Two servo motors in a robot's forearm each stand on a plate like this, shaft down, and slide with it to tension a belt. From the motor axis, four posts with M4 threads stand at (±22,±51), and the plate must move 3 mm back and 2 mm forward along x. The motor has a 60 mm square flange, pilot 50 by 3 high, and four 5.5 holes on 70. On one of the two, a brake carrier hangs below on M4 threads at (±14,±39) and must be centred on the motor by 4 mm dowels at (0,±39). Jack screws at y ±51, 2.5 above the posts, push on the front edge from brackets 34 ahead. Belt pull reaches about 100 N. With two in each robot that is 6,000 a year.

The motor's flange has plain holes, so the plate must hold the threads, and it must be thin. Steel, S235, 5 mm thick gives M5 six full turns, holds the 3 mm pilot and puts its mid-plane at the height of the jack screws.

The outline, 64 by 114 mm, is cut by laser with four slots along x, 3 mm either way. Its front edge ends 2 mm short of the jack brackets, which is the forward travel. The 50 mm pilot bore, the dowel holes and the threads are then cut in one set-up, because the brake has to run true with the motor shaft and a laser edge isn't good enough for that. The top of the bore is chamfered to lead the motor in.

Only one motor has a brake below it. I still drill both plates alike, since six spare holes cost less than a second part number. Zinc plating keeps off rust.

The part in FreeCAD (millimetres):

```python
"""Motor plate. The motor's pilot and the dowel holes of the brake's yoke are cut in one set-up."""

import math
import FreeCAD as App
import Part
from FreeCAD import Vector

CLEAR = {3: 3.4, 4: 4.5, 5: 5.5, 6: 6.6, 8: 9}
LEAD_IN = 0.5
SLIP = 0.02
PIN_D = 4  # ISO 2338 dowels, pressed into one piece and a slip fit in the other
SMALL_MOTOR = dict(side=60, corner=80, pilot=50, pcd=70, screw=5, tapped=False, flange=7, body=66, length=86, shaft=14, reach=30, key=5, key_length=16, rotor=30)
PLATE_T = 5
SLOT_TRAVEL = 6
MOTOR_PLATE = (64, 114)
MOTOR_SLOTS = [(x, y) for x in (22, -22) for y in (51, -51)]
YOKE = (60, 86)
YOKE_LEG = 8
YOKE_PINS = [(0, s * (YOKE[1] - YOKE_LEG) / 2) for s in (1, -1)]
YOKE_SCREWS = [(x, y) for x in (14, -14) for _, y in YOKE_PINS]


def circle_of(pcd, count, start=0, at=(0, 0)):
    turns = [math.radians(start + 360 * k / count) for k in range(count)]
    return [(at[0] + pcd / 2 * math.cos(a), at[1] + pcd / 2 * math.sin(a)) for a in turns]


def rounds(spots, d, z0, z1):
    """Cylinders from z0 to z1."""
    return [Part.makeCylinder(d / 2, abs(z1 - z0), Vector(x, y, min(z0, z1))) for x, y in spots]


def lead_in(d, z, way, at=(0, 0), size=LEAD_IN):
    """Chamfers the mouth of a bore at height z; way is the side that it opens to."""
    return Part.makeCone(d / 2 + size, d / 2, size, Vector(at[0], at[1], z), Vector(0, 0, -way))


def slots(spots):
    """The slots in which a plate slides to tension its belt."""
    r = CLEAR[4] / 2
    h = SLOT_TRAVEL / 2
    openings = []
    for x, y in spots:
        outline = Part.Wire([
            Part.LineSegment(Vector(x - h, y - r, 0), Vector(x + h, y - r, 0)).toShape(),
            Part.Arc(Vector(x + h, y - r, 0), Vector(x + h + r, y, 0), Vector(x + h, y + r, 0)).toShape(),
            Part.LineSegment(Vector(x + h, y + r, 0), Vector(x - h, y + r, 0)).toShape(),
            Part.Arc(Vector(x - h, y + r, 0), Vector(x - h - r, y, 0), Vector(x - h, y - r, 0)).toShape(),
        ])
        openings.append(Part.Face(outline).extrude(Vector(0, 0, PLATE_T)))
    return openings


stock = 0

plate = Part.makeBox(*MOTOR_PLATE, PLATE_T, Vector(-MOTOR_PLATE[0] / 2, -MOTOR_PLATE[1] / 2, 0))
plate = plate.makeFillet(3, [e for e in plate.Edges if abs(e.BoundBox.ZLength - PLATE_T) < 0.01])

cuts = slots(MOTOR_SLOTS)
cuts += rounds([(0, 0)], SMALL_MOTOR["pilot"] - 2 * stock, 0, PLATE_T)
cuts += rounds(circle_of(SMALL_MOTOR["pcd"], 4, 45), SMALL_MOTOR["screw"], 0, PLATE_T)
cuts += rounds(YOKE_SCREWS, CLEAR[4], 0, PLATE_T)
cuts += rounds(YOKE_PINS, PIN_D + SLIP, 0, PLATE_T)
plate = plate.cut(cuts)
plate = plate.cut(lead_in(SMALL_MOTOR["pilot"] - 2 * stock, PLATE_T, 1))

result = plate.removeSplitter()
Part.show(result)
```
